A ride-on floor scrubber rests on a bought rear axle, and this part joins the axle to the frame on each side. The axle offers a flat pad, 112 mm along the machine by 60 mm across, with two M10 threads 84 mm apart. Measured outward from the line of those threads, the pad runs from 22 mm inboard to 38 mm outboard. The frame's upright 10 mm side plate comes down over it, from 21 to 31 mm outboard, and its lower edge is 8 mm above the pad. The wheel starts at 54 mm outboard.

Each side carries up to 3,000 N. Wheel torque peaks at 150 N m and tries to tip the pad lengthwise. The underside of the machine gets wet. We need 800 a year.

The frame plate stands right over the axle's pad, so the weight passes straight through in compression. What bends the part is wheel torque: 150 N m over 84 mm pulls 1,790 N on one bolt, 21 mm from the face of the frame plate.

A flat plate of S235, cut by laser and welded under the frame, does this. It fills the 8 mm gap. With about 49 mm of its length working, the stress is 1,790 × 21 / 523 = 72 MPa, far below the yield of 235 MPa.

The plate is 124 × 64 mm, so it covers the pad all round. It reaches 40 mm outboard of the bolts, which leaves a 9 mm ledge outside the frame plate for a weld, and 14 mm to the wheel. The two holes are 11 mm, to let the M10 bolts find the axle's threads after welding. The corners are rounded to 6 mm.

The model, in build123d:

```python
"""Axle seat."""

import functools
import math
from build123d import *

CLEARANCE = {3: 3.4, 4: 4.5, 5: 5.5, 6: 6.6, 8: 9, 10: 11}
AXLE_SEAT_T = 8
AXLE_BOLT = (42, 264)
CUT = Mode.SUBTRACT


def sin(degrees):
    return math.sin(math.radians(degrees))


def tan(degrees):
    return math.tan(math.radians(degrees))


def level(z):
    return Plane.XY.offset(z)


def outline(corners, radius=0):
    """A face through corners (u, v) or (u, v, corner radius)."""
    points, runs = [Vector(c[0], c[1]) for c in corners], []
    for k, corner in enumerate(corners):
        r, p = corner[2] if len(corner) > 2 else radius, points[k]
        back, on = (points[k - 1] - p).normalized(), (points[(k + 1) % len(points)] - p).normalized()
        half = back.get_angle(on) / 2
        runs.append((p + back * (r / tan(half)), p + (back + on).normalized() * (r / sin(half) - r), p + on * (r / tan(half))) if r else (p,))
    edges = []
    for run, after in zip(runs, runs[1:] + runs[:1]):
        if len(run) > 1:
            edges.append(Edge.make_three_point_arc(*run))
        if (after[0] - run[-1]).length > 1e-6:
            edges.append(Edge.make_line(run[-1], after[0]))
    face = Face(Wire(edges))
    return face if face.normal_at().Z > 0 else -face


def oblong(u0, u1, v0, v1, radius=0):
    return [(u0, v0, radius), (u1, v0, radius), (u1, v1, radius), (u0, v1, radius)]


def slab(plane, corners, depth, radius=0, mode=Mode.ADD):
    """Feature: a sketch on a plane, extruded."""
    extrude(plane * outline(corners, radius), amount=depth, dir=plane.z_dir, mode=mode)


def block(x0, x1, y0, y1, z0, z1, radius=0, mode=Mode.ADD):
    slab(level(z0), oblong(x0, x1, y0, y1, radius), z1 - z0, mode=mode)


def holes(plane, spots, d, depth):
    """Feature: holes from a plane into the piece behind it."""
    add([Solid.make_cylinder(d / 2, depth, Plane(plane.from_local_coords(s), z_dir=-plane.z_dir)) for s in spots], mode=CUT)


def pair(u):
    return [(-u, 0), (u, 0)]


@functools.cache
def make_axle_seat():
    with BuildPart() as seat:
        block(-62, 62, -24, 40, 0, AXLE_SEAT_T, 6)
        holes(level(AXLE_SEAT_T), pair(AXLE_BOLT[0]), CLEARANCE[10], AXLE_SEAT_T)
    return seat.part


result = make_axle_seat()
```
